A climbing inspection robot has a folded sheet-metal box, open at the top, and this part gives the ten M3 shoulder screws of its plastic lid their threads. From a datum on the centre line, the box's inner faces lie at x = ±102.5 mm and y = −166 and 195 mm; its walls are 2 mm thick, and in each corner a 2 mm tab lies against the end wall from x = ±92 outwards. The screws stand at (±97, −160.5), (±35, −161.5), (±98, 14.5), (±35, 190.5) and (±97, 189.5), the lid rests on the walls' tops with a seal squeezed to 2 mm between it and this part, a rope can snatch the lid along the box with 410 N, electronics must pass through the opening, and 40 are needed a year.

The lid's screws need more thread than a 2 mm wall offers, and the opening must stay wide. A flat ring inside the walls does both. It is laser-cut from 6 mm 6061-T6, then drilled and tapped in a jig, so 40 a year need no other tooling.

The ring is only 6.4 mm wide, which leaves an opening 192 mm across. Round each lid screw it swells to a boss of 6 mm radius, with M3 thread through the full 6 mm. It fits the box with 0.1 mm to spare on each side, and its ends step back by 2.3 mm at the corners to clear the tabs.

Ten M2 threads in its edges, four on each long side and two at the rear, hold it to the walls. The eight at the sides can take the 410 N snatch alone, with about 51 N of shear on each. The top face is plain, so the seal lies flat.

The part in OpenSCAD (millimetres):

```openscad
// Rim.

$fn = 96;
eps = 0.01;

SIDES = [1, -1];  // left, right

HALF_W = 104.5;  // hull and lid
FRONT = -168;
REAR = 197;
SHEET = 2;
TAB_X = 92;
TAB_GAP = 0.15;
RIM_T = 6;
RIM_BOLTS = [-151, -41, 70, 180];
RIM_REAR_BOLTS = [-25, 25];
MID_Y = (FRONT + REAR) / 2;

function corners(dx, dy, x = 0, y = 0) =
    [for (j = [-1, 1], i = SIDES) [x + i * dx, y + j * dy]];

LID_BOLTS = concat(
    corners(HALF_W - 7.5, REAR - MID_Y - 7.5, 0, MID_Y),
    corners(35, REAR - MID_Y - 6.5, 0, MID_Y),
    [[HALF_W - 6.5, MID_Y], [6.5 - HALF_W, MID_Y]]
);
RIM_W = 6.4;
RIM_HALF = HALF_W - SHEET - 0.1;
BOSS = 6;  // radius of a boss and of the fillets at its foot

y0 = FRONT + SHEET + 0.1;
y1 = REAR - SHEET - 0.1;
step = SHEET + 2 * TAB_GAP;

// The side walls of the room are flat between the fillets of the corner bosses.
room_x = RIM_HALF - RIM_W;
foot = sqrt(pow(2 * BOSS, 2) - pow(HALF_W - 7.5 - (room_x - BOSS), 2));
flat_y0 = FRONT + 7.5 + foot;
flat_y1 = REAR - 7.5 - foot;

// The corners of an outline from those on its +x side.
function both_sides(half) =
    concat(half, [for (i = [len(half) - 1 : -1 : 0]) [-half[i][0], half[i][1]]]);

// A through hole that starts at the origin and runs along +z.
module tapped(m, length) {
    translate([0, 0, -eps])
        cylinder(d = m, h = length + 2 * eps);
}

// A room that leaves a boss round each lid screw.
module with_bosses(boss, r) {
    offset(r = r) offset(delta = -r)
        difference() {
            children();
            for (at = LID_BOLTS)
                translate(at) circle(boss);
        }
}

module rim_outline() {
    difference() {
        union() {
            offset(r = 2.5) offset(delta = -2.5)
                polygon(both_sides([[RIM_HALF, y0 + step], [RIM_HALF, y1 - step]]));
            polygon(both_sides([
                [TAB_X - 4, y0],
                [TAB_X - 1, y0 + step],
                [TAB_X - 1, y1 - step],
                [TAB_X - 4, y1]
            ]));
        }
        with_bosses(BOSS, BOSS)
            polygon(both_sides([
                [room_x, y0 + RIM_W],
                [room_x, y1 - RIM_W]
            ]));
    }
}

// The side holes open into the room, but end flat at RIM_W in the foot of a boss.
module side_holes() {
    difference() {
        for (s = SIDES, y = RIM_BOLTS)
            translate([s * RIM_HALF, y, RIM_T / 2])
                rotate([0, -s * 90, 0]) tapped(2, RIM_W);
        for (y = [flat_y0 - eps - 10, flat_y1 + eps])
            translate([-room_x, y, 0])
                cube([2 * room_x, 10, RIM_T]);
    }
}

module rim_holes() {
    for (at = LID_BOLTS)
        translate(at) tapped(3, RIM_T);
    side_holes();
    for (x = RIM_REAR_BOLTS)
        translate([x, y1, RIM_T / 2])
            rotate([90, 0, 0]) tapped(2, RIM_W);
}

difference() {
    linear_extrude(RIM_T) rim_outline();
    rim_holes();
}
```
